- Job: carries and turns one drive wheel of an outdoor robot.
- Lengths run outward from the inner bearing's inboard face:
  - coupling hub, bore 14 mm, from -20.5 to -3.5, with a 5 x 5 x 14 square-ended key; the shaft must end flush with its inboard face
  - two 6204 bearings, bore 20 mm, at 0 to 14 and 24 to 38, with a spacer between
  - loose seal sleeve, bore 20.05 mm, 38 to 50
  - wheel hub, bore 20 mm, 50 to 76, with a 6 x 6 x 18 key
- Hub, sleeve, spacer and bearing inner rings are to be clamped as one stack from the outboard end.
- Torque: 20 Nm peak.
- Kerb knock: 650 N radially at 50 mm, with 200 N sideways at 125 mm radius.
- Rain and road salt.
- 40 a year.

The stack needs a shoulder to be drawn against, so a 26 mm collar stands inboard of the first bearing. At the other end an M8 thread, 22 mm deep, takes a screw and washer. The shaft stops at 75 mm, 1 mm short of the hub's face, so the washer pulls on the hub and not on the shaft.

At the outer bearing's middle the knock bends the shaft with 650 x 0.019 + 200 x 0.125 = 37 Nm. On 20 mm that is 48 MPa, well under the roughly 205 MPa yield of 304, which also stands the salt.

The bearing seat is 20.01 mm for a light press. Beyond it the shaft drops to 19.98 mm, so sleeve and hub slide on. The small key is the tightest spot: 20 Nm at 7 mm radius over the 14 x 2 mm of key that stands out of the shaft is 102 MPa. Its seat therefore runs out at the shaft's end, and the square-ended key bears along its whole length. I turn the shaft against a centre and mill both keyways.

CAD program (build123d, mm):

```python
"""Wheel shaft. It lies along z, which runs outward; the inner bearing's inboard face is z = 220."""

from build123d import *

CORE = 6.8
STUB_D = 14
COUPLING_Y = 174
COUPLING_HUB = 17
COUPLING_GAP = 8.5
COUPLING_L = 2 * COUPLING_HUB + COUPLING_GAP
SHAFT_D = 20
BEARING_W = 14
BEARING_Y = 220
BEARING_GAP = 10
CLIP_Y = BEARING_Y + 2 * BEARING_W + BEARING_GAP
STUB_Y = COUPLING_Y + COUPLING_HUB + COUPLING_GAP
COLLAR_D = 26
HUB_Y = 270
HUB_L = 26
SHAFT_END, SHAFT_THREAD, SEAT_TIGHT, HUB_PLAY = HUB_Y + HUB_L - 1, 22, 0.01, 0.02
STUB_KEY, HUB_KEY, KEY_TIGHT = (5, 14, STUB_Y + 7, 3), (6, 18, 283, 3.5), 0.02  # DIN 6885: width, length, middle, depth in the shaft; P9 seats
STUB_SEAT = (STUB_KEY[0], STUB_KEY[1] + STUB_KEY[0] + 2, STUB_KEY[2] - 1, STUB_KEY[3])  # open at the stub's end, so that the square-ended key bears all along
CUT = Mode.SUBTRACT


def turned(profile, mode=Mode.ADD):
    """Revolves (diameter, z) corners about z."""
    with BuildSketch(Plane.XZ) as section:
        with BuildLine():
            Polyline(*[(d / 2, z) for d, z in profile], close=True)
        make_face()
    revolve(section.sketch, Axis.Z, mode=mode)


def facing(at, way, x=None):
    """A place whose z axis points this way."""
    return Location(Plane(origin=at, z_dir=way, x_dir=x))


def blind_hole(place, d, depth, core, past):
    """A tapped or reamed hole, and the drilled end beyond it, along the z of a place."""
    with BuildPart() as hole:
        turned([(0, 0), (d, 0), (d, depth), (core, depth), (core, depth + past), (0, depth + past + 0.3 * core)])
    add(place * hole.part, mode=CUT)


SEAT_D, HUB_SEAT_D, COLLAR_Y = SHAFT_D + SEAT_TIGHT, SHAFT_D - HUB_PLAY, COUPLING_Y + COUPLING_L
SHAFT_OUTSIDE = [(STUB_D - 1.02, STUB_Y), (STUB_D - 0.02, STUB_Y + 0.5), (STUB_D - 0.02, COLLAR_Y), (COLLAR_D, COLLAR_Y), (COLLAR_D, BEARING_Y), (SEAT_D, BEARING_Y),
                 (SEAT_D, CLIP_Y - 0.5), (HUB_SEAT_D, CLIP_Y), (HUB_SEAT_D, SHAFT_END - 1), (HUB_SEAT_D - 2, SHAFT_END)]


def key_shape(key, d, height, mode=Mode.ADD):
    """A round-ended key, or its seat, on the +x side of a shaft of diameter d."""
    width, length, middle, depth = key
    with BuildSketch(Plane.YZ.offset(d / 2 - depth)) as outline:
        with Locations((0, middle)):
            SlotOverall(length, width - KEY_TIGHT * (mode == CUT), rotation=90)
    extrude(outline.sketch, height, mode=mode)


with BuildPart() as p:
    turned([(0, STUB_Y), *SHAFT_OUTSIDE, (0, SHAFT_END)])
    blind_hole(facing((0, 0, SHAFT_END), (0, 0, -1)), 8, SHAFT_THREAD, CORE, 4)
    key_shape(STUB_SEAT, STUB_D, 10, CUT)
    key_shape(HUB_KEY, SHAFT_D, 10, CUT)

result = p.part
```
